- The part is both the housing of a geared hub motor and the barrel of its wheel rim, for a tubeless 4.80-8 tyre.
- Datum: the wheel's mid-plane.
- Covers close both ends at 46 mm. They carry the rim flanges (222 mm), enter with 174 mm spigots and O-rings, and take six M6 screws each on a 188 mm circle.
- Bead seats: 202.4 mm, 5 degree taper. The tyre's bead measures 201 mm, with a soft toe 1 mm further in, and must lever over a flange with the covers on.
- A gear bowl of 172 mm turns inside, up to 18 mm outward of the datum.
- A ring gear, 167.9 mm across, starts 30 mm outward. Six M3 screws and two 3 mm pins on a 162 mm circle hold it. It drives the part with up to 140 N m.
- An M6 valve enters from the inner end, 94.5 mm from the axis.
- Wheel load 1,275 N on the level, up to about 2,140 N on slopes; mud and water. 600 a year.

Air must stay in and grease must not meet water, so the barrel is one piece without a seam, turned from 6061 tube with half of the rim in each set-up. The bore is 174 mm, which takes the spigots and leaves 1 mm round the gear bowl.

The well sets the thinnest wall. With one side of the bead resting in a well of 179 mm, the other side reaches 201 - 89.5 = 111.5 mm from the axis and just passes the 111 mm flange, while the levers press the soft toe over. That leaves a wall of 2.5 mm over the bore. Ramps of 45 degrees lead out of the well, and a hump inside each seat keeps the bead in place.

A web 6 mm thick carries the ring gear, with a short 168 mm seat to centre it. At 140 N m each pin presses on the web with 864 N, or 48 MPa. The valve's passage runs along the wall and opens on the well's ramp. The shell is anodised.

The part in OpenSCAD (millimetres):

```openscad
// Hub shell. The motor's housing and the rim's barrel; air-tight, so that the tyre needs no tube.

$fn = 96;
eps = 0.01;

SIDES = [-1, 1];
PITCH = 1;  // M6
CLEAR = 3.4;  // M3
STAGE = [-6.5, 30];  // where the planets of each stage begin
RING_D = 168;
RING_PCD = 162;
RIM_D = 202.4;
RIM_HALF = 46;
HUB_BORE = 174;
COVER_PCD = 188;
BEAD_W = 11;  // the seats and the beads on them
BEAD_TAPER = 5;
HUMP = [101.5, 32];  // the hump keeps a bead on its seat; a loose bead seals on the slope up to it, and the air lifts it over
LEDGE = [98.5, 24];
WELL_D = 179;  // with one side of its bead in the well, the tyre levers over the flange, and the hub stays shut
WELL_RAMP = 45;
WEB_Z = 24;
VALVE_R = 94.5;
VALVE_THREAD = 10;
SHELL_INSIDE = [
    [87.7, -RIM_HALF], [HUB_BORE / 2, -44.5], [HUB_BORE / 2, WEB_Z], [78, WEB_Z], [78, STAGE[1]],
    [RING_D / 2, STAGE[1]], [RING_D / 2, 34], [HUB_BORE / 2, 37], [HUB_BORE / 2, 44.5], [87.7, RIM_HALF]
];
BEAD_DROP = BEAD_W * tan(BEAD_TAPER);
WELL_HALF = LEDGE[1] - (LEDGE[0] - WELL_D / 2) / tan(WELL_RAMP);
RIM = [
    [RIM_D / 2, RIM_HALF, 0.8],
    [RIM_D / 2 - BEAD_DROP, RIM_HALF - BEAD_W, 4],
    [HUMP[0], HUMP[1], 5],
    [LEDGE[0], LEDGE[1], 8],
    [WELL_D / 2, WELL_HALF, 6]
];
SHELL_OUTSIDE = concat(RIM, [for (i = [len(RIM) - 1 : -1 : 0]) [RIM[i][0], -RIM[i][1], RIM[i][2]]]);

ARC_STEPS = 6;

function xy(p) = [p[0], p[1]];
function unit(v) = v / norm(v);

// The points of an arc of radius r that rounds the corner p.
function arc(before, p, after, r) =
    let (
        a = unit(before - p),
        b = unit(after - p),
        half = acos(a * b) / 2,
        centre = p + unit(a + b) * r / sin(half),
        middle = atan2(-(a + b)[1], -(a + b)[0]),
        sweep = -sign(cross(a, b)) * (180 - 2 * half)
    )
    [for (i = [0 : ARC_STEPS])
        let (t = middle + sweep * (i / ARC_STEPS - 0.5))
        centre + r * [cos(t), sin(t)]];

// A closed outline of corners [x, y] or [x, y, radius].
function outline(points) =
    let (n = len(points))
    [for (i = [0 : n - 1])
        let (p = points[i])
        each len(p) > 2
            ? arc(xy(points[(i + n - 1) % n]), xy(p), xy(points[(i + 1) % n]), p[2])
            : [p]];

function polar(r, angle) = [r * cos(angle), r * sin(angle)];

function circle_of(d, count, start = 0) =
    [for (k = [0 : count - 1]) polar(d / 2, start + k * 360 / count)];

COVER_BOLTS = circle_of(COVER_PCD, 6);
RING_BOLTS = circle_of(RING_PCD, 6);
VALVE = polar(VALVE_R, 90);
RING_PINS = circle_of(RING_PCD, 2, 90);  // spring pins pass the second ring's torque to the shell
RING_PIN = 3;
COVER_THREAD = 11.5;

// A blind thread that runs down from z = 0, with its tap drill three pitches deeper.
module tapped(d, depth) {
    core = (d - PITCH) / 2;
    end = depth + 3 * PITCH;
    rotate_extrude()
        polygon([
            [0, eps], [d / 2, eps], [d / 2, -depth], [core, -depth],
            [core, -end], [0, -end - core * tan(20)]
        ]);
}

// Round holes of diameter d that run up from z = 0, open at the bottom.
module holes(points, d, depth) {
    for (p = points)
        translate([p[0], p[1], -eps])
            cylinder(d = d, h = depth + eps);
}

module shell() {
    difference() {
        rotate_extrude($fn = 240)
            polygon(outline(concat(SHELL_INSIDE, SHELL_OUTSIDE)));

        for (s = SIDES, p = COVER_BOLTS)
            translate([p[0], p[1], s * RIM_HALF])
                rotate([s < 0 ? 180 : 0, 0, 0])
                    tapped(6, COVER_THREAD);

        translate([0, 0, WEB_Z]) {
            holes(RING_BOLTS, CLEAR, STAGE[1] - WEB_Z + eps);
            holes(RING_PINS, RING_PIN, STAGE[1] - WEB_Z + eps);
        }

        // the air comes out on the well's ramp
        translate([0, 0, -RIM_HALF]) {
            holes([VALVE], 6, VALVE_THREAD);
            holes([VALVE], 6 - PITCH, RIM_HALF - WELL_HALF);
        }
    }
}

shell();
```
